Inside a robot's wrist, a belt pulley outside a bearing block must drive a bevel gear inside it. This shaft joins them; 200 a year.

Measured along the shaft from the point where its axis crosses that of the mating gear:
- 9.5 to 24 mm: bevel gear, bore 8, with a keyway for a 2 × 2 × 8 key and an M4 set screw that bears on the key.
- 25.5 to 31.5 and 38.5 to 44.5 mm: ball bearings 8 × 19 × 6, inner rings 11.5 mm outside.
- 34 mm: lip of an 8 mm shaft seal that keeps the gears' grease from the belt.
- 44.5 to 60.5 mm: pulley, bore 8, with the same keyway and set screw.

It carries 0.96 N m at up to 4,600 rpm, both ways. Gear, bearings and pulley must not wander endwise. The shaft must stay 8 mm clear of the crossing point, and a cover limits it at 64 mm.

Everything on this shaft has an 8 mm bore, so I keep one diameter from end to end and put a single collar between gear and bearing. The collar is 11 mm across, just inside the bearing's 11.5 mm inner ring, and 1.5 mm wide, which fills the gap exactly. Under load the bevel teeth press the gear against it; at rest its set screw keeps it there. The collar rests on the first bearing from inside, and a retaining ring in a groove at 60.5 mm holds the pulley against the second from outside. The 0.8 mm ring has 0.1 mm of play in its 0.9 mm groove, so the pulley is pushed against the bearing before its set screw is tightened.

It is turned from C45, which can be hardened locally where the seal's lip runs. The 8 mm lengths are ground to 8.006 mm, a light press in the bearings.

Two milled keyseats, 8 mm long and 1.2 mm deep, take the torque. They leave a core of 6.8 mm, and 16 × 0.96 / (π × 0.0068³) gives about 16 MPa in torsion. Fit and wear decide this shaft, not strength. It runs from 10 to 62.5 mm, inside both limits.

CAD program (FreeCAD, mm):

```python
"""Cross shaft."""

import FreeCAD as App
import Part
from FreeCAD import Vector

KEY_W = 2
CROSS_BEARINGS = (25.5, 38.5)
MITRE_BACK = 24
KEY_L, KEY_FLOOR = 8, 2.8  # DIN 6885 A 2 x 2 x 8
CROSS_KEYS = (18.5, 50)
SMALL_JOURNAL_R = 4.003
COLLAR_R = 5.5
CIRCLIP_GROOVE = (7.6, 0.9)
CROSS_CIRCLIP = 60.5
START, END = 10, CROSS_CIRCLIP + 2
BEVEL = 0.5
CROSS_SHAFT = [
    (0, START),
    (SMALL_JOURNAL_R - BEVEL, START),
    (SMALL_JOURNAL_R, START + BEVEL),
    (SMALL_JOURNAL_R, MITRE_BACK),
    (COLLAR_R, MITRE_BACK),
    (COLLAR_R, CROSS_BEARINGS[0]),
    (SMALL_JOURNAL_R, CROSS_BEARINGS[0]),
    (SMALL_JOURNAL_R, END - BEVEL),
    (SMALL_JOURNAL_R - BEVEL, END),
    (0, END),
]


def turned(profile):
    """Revolves corners (r, z) about z."""
    points = [Vector(r, 0, z) for r, z in profile]
    face = Part.Face(Part.makePolygon(points + points[:1]))
    return face.revolve(Vector(0, 0, 0), Vector(0, 0, 1), 360)


def ring(bore, d, z0, z1):
    return turned([(bore / 2, z0), (d / 2, z0), (d / 2, z1), (bore / 2, z1)])


def key_plan(z0, z1, x):
    """A feather key as seen from x."""
    r = KEY_W / 2
    a, b = Vector(x, -r, z0 + r), Vector(x, r, z0 + r)
    c, d = Vector(x, r, z1 - r), Vector(x, -r, z1 - r)
    return Part.Face(Part.Wire([
        Part.Arc(a, Vector(x, 0, z0), b).toShape(),
        Part.LineSegment(b, c).toShape(),
        Part.Arc(c, Vector(x, 0, z1), d).toShape(),
        Part.LineSegment(d, a).toShape(),
    ]))


shaft = turned(CROSS_SHAFT)
for z in CROSS_KEYS:
    plan = key_plan(z - KEY_L / 2, z + KEY_L / 2, KEY_FLOOR)
    shaft = shaft.cut(plan.extrude(Vector(5 - KEY_FLOOR, 0, 0)))
shaft = shaft.cut(ring(CIRCLIP_GROOVE[0], 9, CROSS_CIRCLIP, CROSS_CIRCLIP + CIRCLIP_GROOVE[1]))

result = shaft
Part.show(result)
```
